An indoor robot of up to 92 kg drives at 1.2 m/s. If its front touches a foot or a wall, a switch must close at under 50 N; the wheels then do the stopping.

- The base plate has a rounded outline, 484 x 498 mm, is 5 mm thick and has its underside 25 mm above the floor.
- A tape switch, 4 mm thick and 5 mm high, is glued round its front edge.
- A 2 mm steel strip, flush with the plate's edge, clamps the part from below. It has eight M4 screws, 7.5 mm in from the edge, in spacers 8 mm across and 2.5 mm high.
- The skirt above begins 51 mm over the floor. The skirts are 531 x 496 mm at their widest, 170 mm up.
- Behind the part's ends, the front edges of the side skirts lean forward, from 104 mm ahead of the middle at 20 mm over the floor to 124 mm at 50 mm.
- The trays, from 343 mm up, are 426 mm wide and reach 255.5 mm ahead of the middle; their front corners have a radius of 55 mm.
- The part covers the front from 118 mm ahead of the middle, and may stand out 15 mm from the plate.
- 5 degree ramps must not catch it; the front castors touch the floor 138 mm ahead of the middle.
- Mop water and detergent; 2,000 a year.

One rubber piece can be mount, hinge and striking face. EPDM stands water and detergent, and a two-part press mould gives the section.

A 3 mm flange lies under the plate. The 2.5 mm spacers limit its squeeze to 0.5 mm, and its 7.7 mm holes grip them during assembly. Outside the clamping strip, 1 mm clear of it, the rubber drops as a fold 2 mm thick and turns out into the lip. This thin fold lets the lip move back at a light push; I estimate 38 N to close the switch, to be tested.

The lip stands from 18 to 50 mm above the floor and rests 0.8 mm off the switch. It is 5.7 mm thick in front near its top, where it also stands out furthest, 10.5 mm from the plate, so an obstacle meets it there first.

With trays that reach 255.5 mm, this fails at a wall that the robot meets more than 2° off square: the trays' front corners touch it first, and the switch stays open. At 30° they reach 158 x sin 30° + 200.5 x cos 30° + 55 = 308 mm from the middle, the lip only 288 mm; standing out the full 15 mm, it would gain only 5 mm. So I ask the trays' designer to cut them 30 mm shorter in front, to 225.5 mm, with the same corner radius, and their pads and side fences to match. At 30° they then reach 158 x sin 30° + 170.5 x cos 30° + 55 = 282 mm. The lip then leads trays and skirts by at least 4 mm up to 30° off square; from about 45° the skirts still touch first.

A 5° ramp rises 122 x tan 5° = 10.7 mm between castor and nose, less than the 18 mm available.

The part in CadQuery (millimetres):

```python
"""Bumper."""

import math
import cadquery as cq

DEPTH = 519
FULLNESS = 3.2  # the plan is a superellipse
PLATE = (242, 249)
PLATE_Z = 25
BUMPER, BUMPER_LOW, BUMPER_HIGH, BUMPER_END = (253, DEPTH / 2), 18, 50, -118
BUMPER_T, BUMPER_LAP = 3, 15  # thickness and width of the flange under the plate
BUMPER_RAKE = 18  # its ends lean forward with the seam of the side skirts
BUMPER_BEARINGS = (-58, -41, -22, -7, 7, 22, 41, 58)  # of its screws, from the front
BUMPER_ROWS = [(BUMPER_LOW, 3), (PLATE_Z, 2.5), (BUMPER_HIGH - 3, 0), (BUMPER_HIGH, 2)]  # z, inset: the lip meets an obstacle first
FOLD_T, FOLD_GAP = 2, 1  # the lip stands on a thin fold, clear of the clamping strip, and so moves back onto the switch at a light push
STRIP_T, STRIP_GAP = 4, 0.8  # tape switch behind the lip
SPACER = (8, 4.3, 2.5)  # across, bore, high: the bumper's screws clamp through these


def ring_through(half, steps=None):
    """A closed smooth outline through points that run from the middle plane round the right side and back to it."""
    right = cq.Edge.makeSpline(half, tangents=[cq.Vector(1, 0, 0), cq.Vector(-1, 0, 0)], parameters=steps)
    return cq.Wire.assembleEdges([right, right.mirror("YZ")])


def on_plan(bearing, a, b, z=0):
    s, c = math.sin(math.radians(bearing)), -math.cos(math.radians(bearing))
    r = (abs(s / a) ** FULLNESS + abs(c / b) ** FULLNESS) ** (-1 / FULLNESS)
    return cq.Vector(r * s, r * c, z)


def plan(a, b, z=0):
    """The base's rounded outline, a and b to each side."""
    return ring_through([on_plan(10 * k, a, b, z) for k in range(19)], list(range(19)))


def plan_block(a, b, z, height):
    """The outline at z, extruded by height."""
    return cq.Solid.extrudeLinear(plan(a, b, z), [], cq.Vector(0, 0, height))


BUMPER_SCREWS = [on_plan(b, PLATE[0] - BUMPER_LAP / 2, PLATE[1] - BUMPER_LAP / 2).toTuple()[:2] for b in BUMPER_BEARINGS]

(a, b), under, trough, fold = BUMPER, PLATE_Z - BUMPER_T, BUMPER_LOW + FOLD_T, FOLD_GAP + FOLD_T
ends = cq.Plane(origin=(0, BUMPER_END, PLATE_Z), xDir=(1, 0, 0), normal=(0, -1, -math.tan(math.radians(BUMPER_RAKE))))
front = cq.Workplane(ends).rect(4 * a, 4 * a).extrude(2 * b)
screws = cq.Workplane("XY").pushPoints(BUMPER_SCREWS).circle(SPACER[0] / 2 - 0.15).extrude(BUMPER_HIGH)  # grips the spacer

bumper = (
    cq.Workplane(obj=cq.Solid.makeLoft([plan(a - inset, b - inset, z) for z, inset in BUMPER_ROWS], True))
    .cut(plan_block(PLATE[0] + STRIP_T + STRIP_GAP, PLATE[1] + STRIP_T + STRIP_GAP, trough, BUMPER_HIGH))
    .union(plan_block(PLATE[0] + fold, PLATE[1] + fold, trough, PLATE_Z - trough))
    .cut(plan_block(PLATE[0] + FOLD_GAP, PLATE[1] + FOLD_GAP, under, -under))
    .cut(plan_block(PLATE[0] - BUMPER_LAP, PLATE[1] - BUMPER_LAP, 0, BUMPER_HIGH))  # flange under the plate
    .intersect(front)
    .cut(screws)
)

result = bumper
```
